This gear drives a 72-tooth, module 2 spur gear that turns a lifting screw's nut, at 96 mm centres, with up to 7 N m at 300 rpm in both directions. It sits on a reducer whose 14 mm shaft rises from a shoulder 5 mm above the mounting face to 32 mm, with a 5 mm key standing 2 mm proud and an M5 thread in its end; the big gear's 20 mm face lies from 23 to 43 mm above that same face. Between them is a 12 mm plate with a 40 mm hole round the shaft and four M5 screw heads on a 52 mm circle, which reach 15 mm above the mounting face; the gears run in grease, and 150 are needed a year.

The centres and module fix the teeth: 2 × 96 / 2 − 72 = 24, with a 48 mm pitch circle. Seven newton metres is only about 290 N at the teeth, but each of them works three times as often as one on the big gear, so I use 16MnCr5, hobbed and case-hardened, with the bore ground afterwards.

At 52 mm across the tips, the teeth can't pass the plate's hole or its screw heads. A 28 mm hub carries them up through it. The teeth begin 22 mm above the mounting face and are 22 mm wide, so they overlap the big gear by 1 mm at each side.

The whole piece is 39 mm long and rests on the shaft's shoulder. The shaft ends 12 mm below its top, so a washer and a long M5 screw clamp it. A keyway runs right through, and a small cone eases the corner between hub and teeth for quenching.

The model, in build123d:

```python
"""Lift pinion. It stands on z = 0, the shaft's shoulder, 5 mm above the reducer's mounting face. That face is LIFT_DECK_Z, which like BEARING_TOP and GEAR_Z is a height above the floor."""

import math
from build123d import *

LEAD_IN = 0.5
GEARBOX_COLLAR = 5
GEARBOX_SHAFT = 14
KEY_W, KEY_DEPTH = 5, 2.3  # DIN 6885
MODULE = 2
BACKLASH = 0.12
LIFT_PINION_TEETH = 24
GEAR_T = 20
BEARING_TOP = 252
LIFT_DECK_RECESS = 3
LIFT_DECK_Z = BEARING_TOP - LIFT_DECK_RECESS
SLEEVE_FLANGE_T = 16
SLEEVE_SHOULDER_T = 4
GEAR_Z = BEARING_TOP + SLEEVE_SHOULDER_T + SLEEVE_FLANGE_T
PINION_HUB_D = 28
LIFT_PINION_Z = (GEAR_Z - 1 - LIFT_DECK_Z - GEARBOX_COLLAR, GEAR_Z + GEAR_T + 1 - LIFT_DECK_Z - GEARBOX_COLLAR)


def polar(radius, angle, centre=(0, 0)):
    return centre[0] + radius * math.cos(math.radians(angle)), centre[1] + radius * math.sin(math.radians(angle))


def stepped(*steps, chamfer=LEAD_IN):
    """A turned outline (r, z) from steps (diameter, z from, z to), with both ends broken; a negative chamfer is a bore's."""
    points = [(d / 2, z) for d, *span in steps for z in span]
    (r0, z0), (r1, z1) = points[0], points[-1]
    return [(r0 - chamfer, z0), (r0, z0 + abs(chamfer)), *points[1:-1], (r1, z1 - abs(chamfer)), (r1 - chamfer, z1)]


def bored(*steps):
    return stepped(*steps, chamfer=-LEAD_IN)


def pinion_outline(teeth, span, shaft):
    outside = stepped((PINION_HUB_D, 0, span[0] - 1), (MODULE * (teeth + 2), *span), chamfer=0.8)
    outside.insert(3, (PINION_HUB_D / 2 + 1, span[0]))  # eases the hub's corner for the quench
    return outside, bored((shaft + 0.02, 0, span[1]))


def section(outside, inside=None):
    """Half the section of a turned piece."""
    with BuildSketch(Plane.XZ) as half:
        Polygon(*outside, *(inside or [(0, outside[0][1]), (0, outside[-1][1])])[::-1], align=None)
    return half.sketch


def gear_outline(teeth):
    """Involute spur teeth, 20 degrees, with a tooth on +x."""
    pitch = MODULE * teeth / 2
    base, tip, root = pitch * math.cos(math.radians(20)), pitch + MODULE, pitch - 1.25 * MODULE

    def half(r):
        roll = math.acos(min(base / r, 1))
        return math.degrees((math.pi * MODULE / 2 - BACKLASH) / (2 * pitch) + math.tan(math.radians(20)) - math.radians(20) - math.tan(roll) + roll)

    toe = root + 0.3 * MODULE
    heel = half(toe) + math.degrees(0.25 * MODULE / root)
    with BuildLine() as tooth:
        for s in (-1, 1):
            Line(polar(root, s * heel), polar(toe, s * half(toe)))
            ThreePointArc([polar(r, s * half(r)) for r in (toe, pitch, tip)])
        Line(polar(tip, -half(tip)), polar(tip, half(tip)))
        Line(polar(root, heel), polar(root, 360 / teeth - heel))
    return Face(Wire([edge.rotate(Axis.Z, k * 360 / teeth) for k in range(teeth) for edge in tooth.edges()]))


def rod(diameter, start, end, mode=Mode.ADD, plane=Plane.XY):
    with Locations(plane * Pos(0, 0, (start + end) / 2)):
        Cylinder(diameter / 2, abs(end - start), mode=mode)


def block(length, width, start, end, at=(0, 0), mode=Mode.ADD, plane=Plane.XY):
    with Locations(plane * Pos(*at, (start + end) / 2)):
        Box(length, width, abs(end - start), mode=mode)


teeth = LIFT_PINION_TEETH
span = LIFT_PINION_Z
shaft = GEARBOX_SHAFT

with BuildPart() as gear:
    extrude(gear_outline(teeth), span[1], dir=(0, 0, 1))
    rod(PINION_HUB_D + 2, 0, span[1])
    revolve(section(*pinion_outline(teeth, span, shaft)), Axis.Z, mode=Mode.INTERSECT)
    block(shaft / 2, KEY_W, 0, span[1], (shaft / 4 + KEY_DEPTH, 0), Mode.SUBTRACT)

result = gear.part
```
